- Guides the poppet of a gas pressure regulator and carries its closing spring, at the bottom of the valve bore. 4,000 a year.
- Heights are from the bore's flat floor, on its axis.
- Body: blind bore of 8 mm. A 4.6 mm inlet enters from one side at height 2.5; keep over half its area open.
- Spring: 0.9 mm wire, 6.6 mm outside, 4.8 inside, lower end at 1.5. It presses down with 15 N shut and 17 N open.
- Poppet: 2.9 mm shank, lower end at 5.5 shut and 5.05 open. A 4.6 mm step above it comes down to 12.55. It may tilt by 1° at most.
- Surroundings: nitrogen, argon, helium or hydrogen at up to 240 bar, vacuum during purges, -20 to 65 °C. No trapped gas, threads, grease, rubber or copper alloy; faces Ra 0.4 µm or better.

The holder must keep the spring central and the poppet upright without trapping gas. One turned piece does both: a base for the spring, and a hollow spigot that guides the shank.

The base is 7.8 mm across, so it drops into the 8 mm bore. At 1.5 mm thick it covers only the lowest 1.3 mm of the 4.6 mm inlet.

The spigot is 4.6 mm outside, with 0.1 mm of play all round inside the spring, and 11.5 mm high. That stops 1.05 mm short of the open poppet's step. Its 3 mm bore holds at least 5.8 mm of shank, so the 0.1 mm of play allows a tilt of 0.1 / 5.8, or 1°.

Under the shank the bore would be a dead pocket. A 1.6 mm cross hole at height 3.2 lets purge gas and vacuum reach it, and the shank never comes low enough to cover it.

316L, electropolished after drilling, suits the clean gas and the Ra 0.4 µm limit.

The model, in CadQuery:

```python
"""Spring holder."""

import cadquery as cq

BREAK = 0.2
CHAMFER = 0.5
PLAY = 0.1
VALVE_D = 8
HOLDER_BASE, HOLDER_H, PURGE_D, PURGE_H = 1.5, 11.5, 1.6, 3.2
GUIDE_D = 3
PILOT_D = 4.6

base = VALVE_D - 2 * PLAY
holder = (
    cq.Workplane("XY")
    .circle(base / 2)
    .extrude(HOLDER_BASE)
    .faces("<Z")
    .edges()
    .chamfer(CHAMFER)
    .faces(">Z")
    .workplane()
    .circle(PILOT_D / 2)
    .extrude(HOLDER_H - HOLDER_BASE)
    .faces(">Z")
    .edges()
    .chamfer(BREAK)
    .faces(">Z")
    .workplane()
    .hole(GUIDE_D)
)

# sweeps the room under the poppet
purge = (
    cq.Workplane("XZ", origin=(0, 0, PURGE_H))
    .circle(PURGE_D / 2)
    .extrude(VALVE_D / 2, both=True)
)

result = holder.cut(purge)
```
